This panel closes the lower front of a floor robot's charging dock, which holds a 20 V circuit board. Measured from the middle of the dock's front at floor level, with depth counted toward the wall, a dark window panel starts at height 41. It is 220 mm wide, and its ends curve back with a 12 mm radius; the two must look like one surface. The rear shell's edge meets the panel at depth 12, and the shell's lower edge is at height 2. The shell has two screw seats at depth 14, at 92 mm to each side and height 22, with 3.3 mm holes for 2.9 mm screws from behind. Two glued feet, 10 mm across, must find a place under the panel at 96 mm to each side, depth 6.5. A robot that misses its aim can push against the middle with 34 N. The need is 300,000 a year.

The panel continues the window's outline: 220 mm wide, from height 2 to 41, with ends of 12 mm radius that run back to the shell's edge. It surrounds a live circuit, so it is moulded in flame-retardant PC-ABS.

The front is 3 mm thick. A floor of 2.5 mm closes the underside, carries the two feet and stiffens the panel like a flange. With 34 N in the middle of the 184 mm between the screws, the bending moment is 34 × 184 / 4 = 1,560 N mm, and the floor's rear edge sees about 16 MPa. The top stays open, since the window panel stands on it.

Two bosses reach back to depth 14, past the panel's own edge, and meet the shell's seats. Their 2.3 mm holes are cored 11 mm deep for the thread-forming screws, so no fastener shows in front. Everything inside draws off one core toward the rear.

The part in FreeCAD (millimetres):

```python
"""Dock front."""

import math

import FreeCAD as App
import Part
from FreeCAD import Vector

STOUT_WALL = 2.5
DRAFT, RIB_DRAFT = 1, 0.5
BOSS_D = 5.8
PILOT_D = 2.3
SIDES = (1, -1)  # left, right
DOCK_HALF = 110
DOCK_Z = 2
DOCK_TOP = 110
DOCK_ROUND = 12
DOCK_WINDOW_Z = 41
DOCK_WALL = 3
DOCK_SCREW_X, DOCK_SCREW_ZS = 92, (22, 52, 86)


def taper(length, draft):
    return length * math.tan(math.radians(draft))


def dock_plan(inset):
    """The dock's plan with its two round front corners, extruded up to the dock's top."""
    half = DOCK_HALF - inset
    r = DOCK_ROUND - inset
    x = half - r
    back = DOCK_ROUND + 9
    d = r * math.sqrt(0.5)
    edges = [
        Part.LineSegment(Vector(-x, inset, 0), Vector(x, inset, 0)).toShape(),
        Part.Arc(Vector(x, inset, 0), Vector(x + d, DOCK_ROUND - d, 0), Vector(half, DOCK_ROUND, 0)).toShape(),
        Part.LineSegment(Vector(half, DOCK_ROUND, 0), Vector(half, back, 0)).toShape(),
        Part.LineSegment(Vector(half, back, 0), Vector(-half, back, 0)).toShape(),
        Part.LineSegment(Vector(-half, back, 0), Vector(-half, DOCK_ROUND, 0)).toShape(),
        Part.Arc(Vector(-half, DOCK_ROUND, 0), Vector(-x - d, DOCK_ROUND - d, 0), Vector(-x, inset, 0)).toShape(),
    ]
    return Part.Face(Part.Wire(edges)).extrude(Vector(0, 0, DOCK_TOP))


def slab(points):
    """A profile of (y, z) points, extruded across the whole width."""
    corners = [Vector(-120, y, z) for y, z in points]
    return Part.Face(Part.makePolygon(corners + corners[:1])).extrude(Vector(240, 0, 0))


def cone(d, spot, mouth, end, draft):
    """A round boss or hole along y, with diameter d at its mouth. It narrows by the draft."""
    length = mouth - end
    return Part.makeCone(d / 2, d / 2 - taper(length, draft), length, Vector(spot[0], mouth, spot[1]), Vector(0, -1, 0))


DOCK_SCREWS = [(s * DOCK_SCREW_X, z) for s in SIDES for z in DOCK_SCREW_ZS]
DOCK_SEAT_Y = DOCK_ROUND + 2


def dock_face(bottom, top, floor):
    """A panel of the dock's front, with its screw bosses."""
    spots = [p for p in DOCK_SCREWS if bottom < p[1] < top]
    rise = taper(DOCK_ROUND + 1, RIB_DRAFT)
    panel = dock_plan(0).common(slab([(-1, bottom + rise), (DOCK_ROUND, bottom), (DOCK_ROUND, top), (-1, top - rise)]))
    mouth = DOCK_ROUND + 1
    inside = slab([(0, floor + taper(mouth, DRAFT)), (mouth, floor), (mouth, DOCK_TOP), (0, DOCK_TOP)])
    panel = panel.cut(dock_plan(DOCK_WALL).common(inside))
    panel = panel.multiFuse([cone(BOSS_D, p, DOCK_SEAT_Y, 1, -RIB_DRAFT) for p in spots]).removeSplitter()
    for p in spots:
        panel = panel.cut(cone(PILOT_D, p, DOCK_SEAT_Y, DOCK_WALL, RIB_DRAFT))
    return panel.removeSplitter()


front = dock_face(DOCK_Z, DOCK_WINDOW_Z, DOCK_Z + STOUT_WALL)

result = front
Part.show(result)
```
